Job: stiffen the open mouth of a crane's outer boom tube, where the next section slides out on pads. Two, folded alike, one in front and one behind, meet at the tube's mid-depth. Dimensions count from the mouth downwards and from the tube's centre plane.

Requirements:
- Tube: 264 × 330 mm outside, 8 mm wall, 28 mm outer corner radius.
- The pads push out into the corners with up to 125 kN each.
- Pins M24 × 1.5 hold the pads against their drag. They sit at ±64 mm, 75 mm down and, in front only, also 35 mm down. They need at least 16 mm of thread.
- The rear one also carries a 50 mm thick shelf, flush with the mouth. It starts 70 mm to one side of the centre plane and runs outwards, round the corner and 150 mm along the collar's side. A cylinder pushes on it with 105 kN, 80 mm behind the collar.
- Grease holes Ø9 at 122 mm down stay open.
- 120 a year.

An open tube end spreads when its corners are pushed, so the mouth gets a band that follows the tube closely. Each half is a U of 10 mm S355, cut and folded with a 28 mm inside radius to lie against the tube's corners. The halves are welded to the tube and to each other.

The thickness also serves the pins. The tube's wall gives 8 mm of thread and the collar 10, together 18 mm, where 16 are needed. Both are tapped together after welding, so the thread runs through without a step.

The band is 100 mm high. It takes in both pins, with 13 mm of steel below the lower hole, and is high enough for the whole 50 mm of the shelf's weld. It ends well above the grease holes. Front and rear share one folding programme, but each has its own for cutting.

The shelf is the reason. The rear one has no pins 35 mm down, and is cut without their two holes. One of them would lie under the shelf's inner edge, and about 21 mm of that edge's 50 mm weld would have no steel behind it. Without it the whole weld stands on the collar's 10 mm, which also closes the hole that the tube's wall has there. The model below gives the rear one, drawn in the front one's place; it is turned half round to be fitted. With REAR = False the model gives the front one, with all four holes.

The model, in build123d:

```python
"""Boom collar, the rear one, drawn in the front one's place. z runs up from its lower edge, so the tube's mouth is at z = 100; x = y = 0 is the tube's axis."""

from build123d import *

TIN = 2
SKIN = 3
THIN = 4
LIGHT = 6
WALL = 8
STOUT = 10
PLATE = 12
CHEEK = 15
BEND = {TIN: 2, SKIN: 4, THIN: 5, LIGHT: 10, WALL: 16, PLATE: 20, CHEEK: 25}  # inside radius by thickness
TUBE_R = 28  # outside
TUBES = [(264, 330, WALL, 1070, 3010), (228, 294, STOUT, 1078, 3225), (188, 254, WALL, 1090, 3335), (152, 218, WALL, 1102, 3557)]
COLLAR_T = (STOUT, WALL, STOUT)
COLLAR_H = 100
PAD_PIN_AT = 60
PAD_PIN_Z = (75, 35)
PAD_PIN_D = 24
REAR = True  # without the upper holes, one of which would lie under the shelf's weld; False gives the front one
UP = (0, 0, 1)
FORE = (0, -1, 0)


def outline(points):
    """A polygon; a third number rounds that corner."""
    with BuildSketch(mode=Mode.PRIVATE) as shape:
        Polygon(*[p[:2] for p in points], align=None)
        for x, y, radius in (p for p in points if len(p) == 3):
            fillet(shape.vertices().sort_by_distance((x, y, 0))[0], radius)
    return shape.sketch


def strip(points, t, radius=None):
    """The section of a folded sheet: it lies to the left of the line through the points."""
    radius, line = radius or BEND[t], [Vector(*p) for p in points]
    lefts = [Vector(a.Y - b.Y, b.X - a.X).normalized() for a, b in zip(line, line[1:])]
    near, far = [points[0]], [tuple(line[0] + lefts[0] * t)[:2]]
    for corner, a, b in zip(line[1:], lefts, lefts[1:]):
        outside, inside = (radius + t, radius) if a.cross(b).Z > 0 else (radius, radius + t)
        near.append((corner.X, corner.Y, outside))
        far.append((*tuple(corner + (a + b) * (t / (1 + a.dot(b))))[:2], inside))
    return outline([*near, points[-1], tuple(line[-1] + lefts[-1] * t)[:2], *far[::-1]])


def folded(points, t, length, cuts=(), radius=None):
    """A folded section along z, less the cuts."""
    with BuildPart() as piece:
        extrude(strip(points, t, radius), amount=length, dir=UP)
        if cuts:
            add(list(cuts), mode=Mode.SUBTRACT)
    return piece.part


def rod(start, way, d, length):
    return Solid.make_cylinder(d / 2, length, Plane(origin=start, z_dir=way))


def pad_pin_x(k):
    return TUBES[k][0] / 2 - TUBES[k][2] - PAD_PIN_AT


def half_tube(w, d):
    return [(-w / 2, 0), (-w / 2, -d / 2), (w / 2, -d / 2), (w / 2, 0)]


k = 0
holes = None
cuts = ()

w, d, t = *TUBES[k][:2], COLLAR_T[k]
holes = holes or [(PAD_PIN_D, pad_pin_x(k), COLLAR_H - drop) for drop in PAD_PIN_Z[:1 if REAR else 2]]

result = folded(half_tube(w + 2 * t, d + 2 * t), t, COLLAR_H, [*(rod((s * x, -d / 2, z), FORE, size, t) for size, x, z in holes for s in (-1, 1)), *cuts], TUBE_R)
```
